- Job: clamps the inner rings of a bearing pair on a ball screw, and must not work loose while the screw reverses at up to 3000 rpm.
- Thread on the screw: M12 × 1.
- It presses on a ground collar, 12 to 16.5 mm in diameter. Datum: that face.
- A coupling begins 10 mm from the datum, and the screw's thread ends there.
- It sits in a window 36 mm wide, open from above, with a floor 18 mm below the axis. Spanner and locking tool come in from above.
- Axial load: 1.07 kN in either direction.
- It must come off for bearing changes without harm to the screw's thread.
- Quantity: 1,000 yearly.

The nut must press squarely, so its bearing face and its M12 × 1 thread are turned in one chucking, from C45 hexagon bar. The bar gives the 20 mm flats for a spanner with no milling. The corners are turned to 22.6 mm, well inside the 36 mm window. An ordinary open-ended spanner for 20 mm does not go in, as its head is about 42 mm wide. One has to have its head ground round, to 32 mm in diameter about the nut's axis, which leaves 6 mm of steel in each jaw. Flats ground on its sides would not do, as their corners would jam in the window when the spanner turns. The window begins 2 mm on the bearing side of the datum and its corners have a radius of 7 mm, so where the hexagon begins it is only 33.5 mm wide, and the head has 0.7 mm on each side.

It is 8 mm long, which gives eight turns of thread and leaves 2 mm to the coupling. A nose of 16.5 mm in diameter, 1 mm long, matches the collar, so the hexagon's corners stay off the bearing side.

Against loosening, one flat has a radial M3 hole, 4.5 mm from the bearing face, drilled in a jig. It takes a set screw with a brass tip, which grips the screw's thread without marking it and can be reached from above. The nut is tumbled and blackened.

The model, in CadQuery:

```python
"""Lock nut."""

import math

import cadquery as cq

JOURNAL_D = 12
COLLAR_D = 16.5
LOCK_NUT_AF = 20
LOCK_NUT_CHAMFER = 1
LOCK_NUT_D = 22.6  # over its turned corners
LOCK_NUT_L = 8
LOCK_NUT_NOSE = 1
SET_SCREW_Z = 4.5


def drill(plane, point, d, depth):
    return cq.Workplane(plane, origin=point).circle(d / 2).extrude(depth)


hexagon = (
    cq.Workplane("XY")
    .polygon(6, LOCK_NUT_AF / math.cos(math.pi / 6))
    .extrude(LOCK_NUT_L)
)
collar = cq.Workplane("XY").circle(COLLAR_D / 2).extrude(LOCK_NUT_NOSE)

nut = (
    cq.Workplane("XY", origin=(0, 0, LOCK_NUT_NOSE))
    .circle(LOCK_NUT_D / 2)
    .extrude(LOCK_NUT_L - LOCK_NUT_NOSE)
    .faces(">Z")
    .edges()
    .chamfer(LOCK_NUT_CHAMFER)
    .intersect(hexagon)
    .union(collar)
    .cut(drill("XY", (0, 0, 0), JOURNAL_D, LOCK_NUT_L))  # M12 x 1
    .cut(drill("XZ", (0, LOCK_NUT_AF / 2, SET_SCREW_Z), 3, LOCK_NUT_AF / 2))  # for the set screw
)

result = nut
```
